- Outer cover of a robot's ear, with a loudspeaker hidden behind it.
- Datum: centre of the ear ring's seat face, z outward, x up.
- The seat lies in a recess 2 mm deep, 100.4 mm across at its floor. In the middle is a 55 mm opening through which the loudspeaker's box passes. The cover is glued to the seat.
- The cover must also carry the loudspeaker, whose flat rim is 50 mm across and lies at z 6 mm, facing outward. Inside the rim, its cone is 42 mm across and 7 mm deep.
- Speech should pass clearly, up to about 5 kHz.
- Visible on both sides of the head; touched by visitors.
- The two ears together need 1,000 a year.

Sound has to get out with little air trapped before the cone, so the loudspeaker sits close behind the cover and the cover itself is the grille. I mould it in ABS, with the holes formed in the tool.

The dome is 100 mm across, 12 mm high and 2 mm thick, and drops into the recess with 0.2 mm of play all round. Inside, a ring about 47 mm across reaches down to z = 6. The loudspeaker's rim is glued to it, which seals the front from the back. This ring is 1.2 mm thick where it meets the 2 mm dome, about 60% of the wall. At 1.9 mm, nearly the full wall, it would leave a sink mark on the face that visitors see. With draft on both sides, its edge at z = 6 is still 1 mm wide for the glue, and all of it lies on the loudspeaker's flat rim. Within that ring are 61 holes of 2.8 mm, one in the middle and four circles at 4.5 mm pitch. They open 376 mm² of the 1,576 mm² inside the ring, about a quarter. One side of the rim is cut flat by 0.6 mm. The mould is fed there, and what is left of the gate stays inside the recess.

CAD program (CadQuery, mm):

```python
"""Ear dome. The loudspeaker is glued to a ring right behind the holes: with 9 cm3 of air before the cone, they pass all up to 5 kHz."""

import math
import cadquery as cq

DOME_R = 50
DOME_H = 12
SPEAKER_D = 50
SPEAKER_UP = 6
GATE_FLAT = 0.6  # on the lowest point of the dome's rim, sunk in the ear ring: room for what is left of the gate
GRILLE_D, GRILLE_PITCH, GRILLE_RINGS = 2.8, 4.5, 4  # a quarter of the area before the cone is open


def ring(radius, count):
    return [(radius * math.cos(a), radius * math.sin(a)) for a in (math.radians(360 * k / count) for k in range(count))]


def tan(degrees):
    return math.tan(math.radians(degrees))


def dome_body(depth):
    radius = (DOME_R ** 2 + (DOME_H - 1.5) ** 2) / (2 * (DOME_H - 1.5))
    rim = cq.Solid.makeCone(DOME_R - depth, DOME_R - depth - 20 * tan(2), 20, cq.Vector(0, 0, -depth))
    return cq.Workplane(origin=(0, 0, DOME_H - radius)).sphere(radius - depth).intersect(cq.Workplane(obj=rim))


r = SPEAKER_D / 2

# The loudspeaker's ring: 1.2 thick where it meets the dome, about 60% of the wall, so that no sink mark shows outside
speaker_ring = (
    cq.Workplane("XZ")
    .polyline([(r - 1.55, SPEAKER_UP), (r - 1.35, DOME_H), (r - 2.8, DOME_H), (r - 2.6, SPEAKER_UP)])
    .close()
    .revolve(360, (0, 0, 0), (0, 1, 0))
    .intersect(dome_body(1))
)

grille = (
    cq.Workplane()
    .pushPoints([(0, 0), *(p for k in range(1, GRILLE_RINGS + 1) for p in ring(k * GRILLE_PITCH, 6 * k))])
    .circle(GRILLE_D / 2)
    .extrude(20)
)

gate = (
    cq.Workplane("YZ")
    .workplane(offset=GATE_FLAT - DOME_R)
    .rect(2 * DOME_R, 2 * DOME_R)
    .extrude(-2 * GATE_FLAT)
)

result = dome_body(0).cut(dome_body(2)).union(speaker_ring).cut(grille).cut(gate)
```
